The wrist of a robot arm: it swings ±90° in a fork and houses the tool's motor. Datum: swing axis z, centre z = 0, tool toward -x.

- Fork plates at z = ±21, wall 26 mm behind the axis. Two stop buffers on the wall, at y = ±18 and z = 15.5, reach to x = 20.8.
- Bearings: above, 35 x 44 x 5 mm from z = 21.5; below, 25 x 32 x 4 mm from z = -21.5, then a 25 mm magnet ring to z = -29.8.
- Gear cup, 28.6 mm across, stands on z = 19.5: 8 mm pilot, four M2.5 screws on 13 mm, two 3 mm pins on 14 mm. In its centre runs a 3 x 6 x 2.5 mm bearing, top at z = 21.1.
- Front part at x = -25: 33 mm spigot, M2.5 screws on a 30 mm square.
- Motor on the x axis: stator 25 mm to x = 1, encoder 23.6 mm to x = 10, then a 4 x 9 x 4 mm bearing.
- Motor leads leave downward along the axis.
- To zero the swing, a 3 mm gauge pin comes up through the lower fork plate at x = -12, y = -15.5.
- Torque 8 N m. 20 a year.

Two axes cross inside a 42 mm gap, so the block is a single piece of 6061-T6, milled from solid in three set-ups.

It is 40 mm wide and high, which leaves 1 mm to each fork plate. The back is round, R20 about the swing axis, and clears the wall by 6 mm at every angle. At ±90° the flat sides stand 0.8 mm from the stop buffers, and about 2° further they meet them.

Hollow trunnions stand on top and bottom. The upper one surrounds the gear cup, which sinks into it and saves height. The lower one lets the motor's leads out through a 7 mm hole, close to the axis so that they hardly move.

The motor's bores step down from the front: 33, 25.05, 23.6 and 9.01 mm. All are cut from one side and stay on one centre. Between the 33 mm bore and the floor under the gear cup 3 mm of metal remains.

Both small bearings slide into their seats, with room for a shim behind, so nothing is pressed into a blind hole.

CAD program (FreeCAD, mm):

```python
"""Wrist block. It swings between the fork plates, and houses the J7 motor.
J6 is the swing axis and J7 the tool's, whose depths count from x = -34."""

import FreeCAD as App
import Part
from FreeCAD import Vector
from math import cos, radians, sin

PITCH = {1.6: 0.35, 2: 0.4, 2.5: 0.45, 3: 0.5, 4: 0.7, 5: 0.8, 6: 1}
SLIP, BOND, RING_GRIP = 0.03, 0.05, 0.01  # play of a pilot, play of a bonded seat, grip on a bearing's outer ring
PIN_PLAY = 0.02  # a drive pin is set in the block with retaining compound, and the cup goes over it before that cures
SHIM, ROTOR_PLAY = 0.45, 0.05  # the shim behind a rotor's rear bearing is picked to leave this play, so the gear's thrust meets a shoulder both ways
LEAD = 0.3  # lead-in chamfers
REAMED = 0.15  # what a reamer takes out


class Bearing:
    def __init__(self, bore, d, width, split):
        self.bore = bore
        self.d = d
        self.width = width
        self.split = split  # outside of the inner ring

    @property
    def sliding_seat(self): return self.d + RING_GRIP


ROLLER_15 = Bearing(15, 26, 5, 19.5)  # crossed roller bearing CRBT155, 15 x 26 x 5
BALL_684 = Bearing(4, 9, 4, 5.6)  # BEARING 684
BALL_6705 = Bearing(25, 32, 4, 27.8)  # ball bearing 6705-2RS, 25 x 32 x 4
BALL_6707 = Bearing(35, 44, 5, 38.6)  # ball bearing 6707-2RS, 35 x 44 x 5
BALL_MR63 = Bearing(3, 6, 2.5, 3.9)  # ball bearing MR63-2Z, 3 x 6 x 2.5


class Gear:
    """A cup-type strain wave set. z = 0 is the cup's bottom."""
    def __init__(self, cup_d, length, boss, pilot, cup_pcd, cup_screw, cup_screws, pin_pcd, pin, pin_length):
        self.cup_d = cup_d
        self.length = length
        self.boss = boss  # thickness of the cup's bottom
        self.pilot = pilot
        self.cup_pcd = cup_pcd
        self.cup_screw = cup_screw
        self.cup_screws = cup_screws
        self.pin_pcd = pin_pcd  # two dowels in the cup's bottom
        self.pin = pin
        self.pin_length = pin_length

    @property
    def cup_points(self): return circle(self.cup_pcd, self.cup_screws, 180 / self.cup_screws)
    @property
    def pin_seat(self): return self.pin + PIN_PLAY


GEAR_J6 = Gear(28.6, 19.5, 2, 8, 13, 2.5, 4, 14, 3, 6)
GEAR_J7 = Gear(20, 17, 2, 3, 8, 2, 6, 11, 2, 10)


class Motor:
    """A frameless motor. z = 0 is the front of the winding."""
    def __init__(self, d, stack, turns):
        self.d = d
        self.stack = stack
        self.turns = turns  # overhang of the winding


MOTOR_25 = Motor(25, 5, 3)
TUBE_D = 7
HUB_FLANGE = 1.5
ZERO_HOLE, ZERO_DEPTH = 3, 4
J6_ZERO = (-12, -15.5)
WRIST, WRIST_FRONT = 40, 25
TRUNNION_AT, TRUNNION_END, TRUNNION_BORE, WRIST_CUP, WRIST_LEADS = 21.5, 29.8, 18, 19.5, 4.5
CUP_PILOT_END = WRIST_CUP + 1.6
TIP_SHIM = 0.95
TIP_DEPTH, TIP_RUN_OUT = BALL_MR63.width + ROTOR_PLAY + TIP_SHIM, 0.5  # the flat floor that this shim lies on, and how far above it the reamer stops
NOSE = 34
NOSE_SPIGOT = 33
NOSE_SCREWS = 30
NOSE_BACK = NOSE - WRIST_FRONT
J7_CUP = ROLLER_15.width + HUB_FLANGE
J7_GEAR_END = J7_CUP + GEAR_J7.length
J7_PLATE = 3
J7_MOTOR = J7_GEAR_END + 3.5
J7_FLOOR = 44
J7_LIP = 7
J7_SHIM_AT = J7_FLOOR + BALL_684.width + ROTOR_PLAY


def corners(profile):
    """A turned section (diameter, z, and a chamfer if the corner has one) as points in the XZ plane."""
    points, out = [Vector(p[0] / 2, 0, p[1]) for p in profile], []
    for k, (point, given) in enumerate(zip(points, profile)):
        if len(given) > 2:
            for other in (points[k - 1], points[(k + 1) % len(points)]):
                out.append(point + (other - point).normalize() * given[2])
        else:
            out.append(point)
    return out


def turned(profile):
    points = corners(profile)
    section = Part.Face(Part.makePolygon(points + [points[0]]))
    return section.revolve(Vector(0, 0, 0), Vector(0, 0, 1), 360)


def on_top(points, z=0):
    return [App.Placement(Vector(x, y, z), App.Rotation()) for x, y in points]


def beneath(points, z=0):
    return [App.Placement(Vector(x, y, z), App.Rotation(Vector(1, 0, 0), 180)) for x, y in points]


def circle(pcd, count, start=0):
    return [(pcd / 2 * cos(a), pcd / 2 * sin(a)) for a in (radians(start + 360 * k / count) for k in range(count))]


def drilled(part, spots, d, depth):
    """Each spot's z points out of the face."""
    drill = Part.makeCylinder(d / 2, depth, Vector(0, 0, -depth))
    for spot in spots:
        part = part.cut(drill.transformed(spot.toMatrix()))
    return part


def tapped(part, spots, m, depth):
    """A blind thread, with the tap drill's hole two pitches deeper."""
    part = drilled(part, spots, m, depth)
    return drilled(part, spots, m - PITCH[m], depth + 2 * PITCH[m])


def reamed(part, spots, d, depth):
    part = drilled(part, spots, d, depth)
    return drilled(part, spots, round(d, 1) - REAMED, depth + 0.7)


def seat(part, at, d, depth):
    """A bore with a lead-in."""
    bore = turned([(0, 0), (d + 2 * LEAD, 0), (d, -LEAD), (d, -depth), (0, -depth)])
    return part.cut(bore.transformed(at.toMatrix()))


def nose_screws():
    return [(x * NOSE_SCREWS / 2, y * NOSE_SCREWS / 2) for x in (-1, 1) for y in (-1, 1)]


def wrist_bores():
    """Diameter and end of the J7 motor's bores: round the stator, round the read head, and behind the rear bearing."""
    return [(MOTOR_25.d + BOND, J7_MOTOR + MOTOR_25.turns + MOTOR_25.stack), (MOTOR_25.d - 1.4, J7_FLOOR), (J7_LIP, J7_SHIM_AT + SHIM + 0.6)]


half, upper, lower = WRIST / 2, BALL_6707, BALL_6705
top = TRUNNION_AT + upper.width - 0.2
front = App.Placement(Vector(-WRIST_FRONT, 0, 0), App.Rotation(Vector(0, 1, 0), -90))

sides = Part.makePolygon([Vector(0, half, -half), Vector(-WRIST_FRONT, half, -half), Vector(-WRIST_FRONT, -half, -half), Vector(0, -half, -half)])
back = Part.Arc(Vector(0, -half, -half), Vector(half, 0, -half), Vector(0, half, -half)).toShape()
block = Part.Face(Part.Wire(sides.Edges + [back])).extrude(Vector(0, 0, WRIST))
block = block.fuse(turned([(0, half), (upper.split - 1, half), (upper.split - 1, TRUNNION_AT), (upper.bore, TRUNNION_AT), (upper.bore, top, LEAD), (0, top)]))
block = block.fuse(turned([(0, -half), (lower.split - 0.8, -half), (lower.split - 0.8, -TRUNNION_AT), (lower.bore, -TRUNNION_AT), (lower.bore, -TRUNNION_END, LEAD), (0, -TRUNNION_END)]))
block = block.removeSplitter()

block = drilled(block, on_top([(0, 0)], top), GEAR_J6.cup_d + 1.2, top - WRIST_CUP)
block = block.fuse(turned([(0, WRIST_CUP), (GEAR_J6.pilot - SLIP, WRIST_CUP), (GEAR_J6.pilot - SLIP, CUP_PILOT_END, LEAD), (0, CUP_PILOT_END)])).removeSplitter()
block = seat(block, App.Placement(Vector(0, 0, CUP_PILOT_END), App.Rotation()), BALL_MR63.sliding_seat, TIP_DEPTH - TIP_RUN_OUT)
block = drilled(block, on_top([(0, 0)], CUP_PILOT_END), BALL_MR63.d - REAMED, TIP_DEPTH)
block = tapped(block, on_top(GEAR_J6.cup_points, WRIST_CUP), GEAR_J6.cup_screw, 4.6)
block = reamed(block, on_top(circle(GEAR_J6.pin_pcd, 2, 90), WRIST_CUP), GEAR_J6.pin_seat, GEAR_J6.pin_length - GEAR_J6.boss)

block = seat(block, front, NOSE_SPIGOT, J7_GEAR_END + J7_PLATE + 0.3 - NOSE_BACK)
for d, end in wrist_bores():
    block = drilled(block, [front], d, end - NOSE_BACK)
block = seat(block, front * App.Placement(Vector(0, 0, NOSE_BACK - J7_FLOOR), App.Rotation()), BALL_684.sliding_seat, J7_SHIM_AT + SHIM - J7_FLOOR)
block = tapped(block, [front * s for s in on_top(nose_screws())], 2.5, 6)

block = seat(block, beneath([(0, 0)], -TRUNNION_END)[0], TRUNNION_BORE, TRUNNION_END - half + 2)
block = drilled(block, beneath([(WRIST_LEADS, 0)], 2 - half), TUBE_D, 9)  # way out for the J7 leads
block = reamed(block, beneath([J6_ZERO], -half), ZERO_HOLE, ZERO_DEPTH)

result = block
Part.show(result)
```
